A small eccentric pin sets the crimping force of a pair of pliers, and the dial holds it at the chosen angle. The pin's end, 5.88 mm in diameter with a flat 2.5 mm from its centre, stands 3 mm out of a 3 mm handle plate. A cross-recess screw, M2.5 × 4 with a 5 mm head, goes into that plate 7.8 mm from the pin's centre and locks the dial. At the start of the pin's half turn the screw lies 66° clockwise from the middle of the flat, seen from the dial's side, and from there the pin turns clockwise. The user takes the screw out, turns the dial and puts the screw back; half a turn must be covered in steps of no more than 40°. When the tool is abused, the pin tries to turn with about 1.25 N·m. The yearly need is 50,000.

The torque decides the material. It reaches the dial through a flat only 3.1 mm wide, so the pressure peaks at one corner: 3 × 1250 / (1.5 × 1.55²) = 1040 MPa. Mild steel would crush there. I stamp the dial from spring-steel strip that is already hard, about 1400 MPa, and blacken it; no heat treatment follows that could warp it.

At 1.5 mm thick it leaves 2.5 mm of the screw for the thread in the plate. The D-shaped hole has 0.05 mm of clearance at the flat.

Six notches, 36° apart, cover the half turn. They are arcs of 2.9 mm diameter centred on the screw's own circle, so they break through the rim of the 14.5 mm disc. The screw's shank stands in a notch and stops the dial turning, while its head clamps the face. The torque puts 1250 / 7.8 = 160 N along the screw's circle; the shank meets the notch's rounded corner at about 44° to that, so the force on it is 160 / cos 44° = 220 N. The notch corners are rounded at 0.6 mm.

CAD program (FreeCAD, mm):

```python
"""Dial."""

import math

import FreeCAD as App
import Part
from FreeCAD import Vector

PLAY = 0.1
DRIVE_HOLE = 6
DRIVE_FLAT = 2.5
DIAL_D, DIAL_T, NOTCHES, NOTCH_STEP, NOTCH_D = 14.5, 1.5, 6, 36, 2.9
SCREW_R = 7.8
SCREW_ANGLE = -26
CAM_ANGLE = -50

O = Vector(0, 0, 0)
Z = Vector(0, 0, 1)

first_angle = SCREW_ANGLE - CAM_ANGLE
notch = Part.makeCylinder(NOTCH_D / 2, DIAL_T, Vector(SCREW_R, 0, 0))
notches = [notch.rotated(O, Z, first_angle + i * NOTCH_STEP) for i in range(NOTCHES)]

flat_y = DRIVE_FLAT + PLAY / 2
flat_x = math.sqrt((DRIVE_HOLE / 2) ** 2 - flat_y ** 2)
left = Vector(-flat_x, flat_y, 0)
right = Vector(flat_x, flat_y, 0)
drive_wire = Part.Wire([
    Part.Arc(left, Vector(0, -DRIVE_HOLE / 2, 0), right).toShape(),
    Part.LineSegment(right, left).toShape(),
])
drive = Part.Face(drive_wire).extrude(Vector(0, 0, DIAL_T))

# The seam of the disc is turned into the first notch, so it leaves no edge on the rim
dial = Part.makeCylinder(DIAL_D / 2, DIAL_T).rotated(O, Z, first_angle)
dial = dial.cut(notches)
corners = [e for e in dial.Edges if isinstance(e.Curve, Part.Line)]
dial = dial.makeFillet(0.6, corners)
dial = dial.cut(drive)

result = dial
Part.show(result)
```
